When a robot vacuum's fan stops, dust must not fall back out of the bin's inlet; this piece shuts it and opens again by the air stream alone. The inlet is a window 79 mm wide and 18 high in a flat wall that leans 30 degrees from upright, with its inner face turned upward. Measured along the slope from the window's middle, that face is free from 21 below to 20 above and 95 to each side; the fan gives up to 2,000 Pa, the bin is rinsed now and then, and we build 500,000 a year.

The inner face looks upward, so a loose sheet lies on the window by its own weight and needs no spring or hinge pin. I die-cut it from 0.8 EPDM, which bends at its root and stands rinsing.

The sheet is 84 × 31 with 2 mm corners. It overlaps the window by 2.5 at the sides and below. Above, it runs to 19.5, and the top 4.5 is glued to the wall. The free part, 26.5 long, bends above the window and can lift about 60 degrees.

At about 1.2 g/cm³ the sheet weighs 9 Pa, of which half presses on the leaning wall. Even with the rubber's stiffness added, that should be small beside the fan's 2,000 Pa. How well it closes over grit has to be tested.

The model, in CadQuery:

```python
"""Bin flap. Glued along its upper edge inside the bin. The air lifts it, and it falls shut when the fan stops.

It is drawn where it sits in the robot, with z up: the window's middle, on the wall's inner face, is at (-31.2, 0, 38)."""

import cadquery as cq

ROLLER_R = 20
SLOPE = 30
BIN_D = 34.2
FLAP = (-11.5, 19.5, 42)
FLAP_T = 0.8
BIN_WALL = 1.8


def on_slope(body):
    """x runs up the leaning wall, and z square to it, into the bin."""
    return body.rotate((0, 0, 0), (0, 1, 0), SLOPE - 90).translate((0, 0, ROLLER_R))


low, high, half = FLAP
flap = (
    cq.Workplane("XY")
    .box(high - low, 2 * half, FLAP_T, centered=(True, True, False))
    .edges("|Z")
    .fillet(2)
    .translate(((low + high) / 2, 0, BIN_D + BIN_WALL))
)

result = on_slope(flap)
```
